A robot's body shell, welded from 1.5 mm aluminium sheet, is lowered on to a skirt and screwed down. This piece closes off the shell's foot and gives the joint a sealing face. Datum: the shell's lower edge, z up, y to the rear, in mm.

- Shell, inner faces: x ±186, rear y 233.5; the front leans and is at y −285 five above the edge. Expect 2 to 3 of welding error.
- Skirt: a flat rim at z −1.
- Seal: foam tape 8 wide and 7 thick, laid 366 wide outside, to be squeezed to 4.5.
- M4 screws from below at x ±169, y −225, 0 and 205, and at x ±60, y −269. Two more from above at x ±60, y 216, into standoffs on the skirt that end 4.5 above its rim.
- The middle must stay open, as the shell goes over a tall frame.
- Rain outside, electronics inside. Yearly need: ten.

The seal wants a flat face and the shell wants something to hold it square while it is welded. A flat ring does both. I laser-cut it from 1.5 mm 5052 aluminium, the same sheet as the shell, so it welds in easily.

It fills the foot of the shell, 372 mm wide and 518.5 mm long. The ring is 26 mm wide: the tape runs along the outer part, and the screws sit inboard of it, on the dry side. The inner corners have 12 mm radii.

Its underside lies 3.5 mm above the shell's edge, so 4.5 mm remain to the skirt's rim. Standoffs 6 mm long, pressed into eight 7.1 mm holes, stop on the rim and fix that squeeze however hard the screws are tightened. The two rear screws pass through 5.5 mm holes.

All ten holes are drilled in a jig after welding. Drilled before, they would move with the shell's 2 to 3 mm of error.

The model, in CadQuery:

```python
"""Sill. One flat ring inside the foot of the skin. Clamped on the welding table, it keeps the shell square and its sealing face level; it is drilled after welding. z = 0 is its underside, 3.5 above the shell's lower edge."""

import cadquery as cq

STANDOFF_HOLE = {3: 4.2, 4: 7.1}  # self-clinching standoffs
PAN_T = 1.5
BODY_HALF = 187.5
BODY_FRONT = -290
BODY_REAR = 235
BELT_GAP = 1
SILL_W = 26
SILL_STANDOFF = 6
SHELL_SCREWS, TAIL_SCREW = [(169, -225), (169, 0), (169, 205), (60, -269)], (60, 216)  # from below, and from above
SHELL_SCREW_HOLE = 5.5
SKIN = 1.5
NOSE_Y, TAIL_Y = BODY_FRONT + SKIN, BODY_REAR - SKIN
KNEE = (-261, 39)


def both_sides(points):
    """An outline that is symmetric about x = 0, from its left half."""
    return [*points, *[(-x, *rest) for x, *rest in reversed(points)]]


def holes(d, places, length=16):
    """Through holes along each place's z axis."""
    return cq.Workplane("XY").pushPoints(places).circle(d / 2).extrude(length / 2, both=True)


SHELL_BOLTS = both_sides(SHELL_SCREWS)
TAIL_BOLTS = both_sides([TAIL_SCREW])
PAN_X = BODY_HALF - PAN_T


def belt_ring(ys, wide, thickness):
    """A flat frame between the inner faces of the body's sides."""
    plane = cq.Workplane("XY", origin=(0, sum(ys) / 2, 0))
    opening = (
        plane.rect(2 * (PAN_X - wide), ys[1] - ys[0] - 2 * wide)
        .extrude(thickness)
        .edges("|Z")
        .fillet(12)
    )
    return plane.rect(2 * PAN_X, ys[1] - ys[0]).extrude(thickness).cut(opening)


SILL_Z = SILL_STANDOFF - SKIN - BELT_GAP
SILL_FRONT = NOSE_Y + (KNEE[0] - NOSE_Y) * (SILL_Z + SKIN) / KNEE[1]
drilled = True

sill = belt_ring((SILL_FRONT, TAIL_Y), SILL_W, SKIN)
if drilled:
    sill = sill.cut(holes(STANDOFF_HOLE[4], SHELL_BOLTS))
    sill = sill.cut(holes(SHELL_SCREW_HOLE, TAIL_BOLTS))

result = sill
```
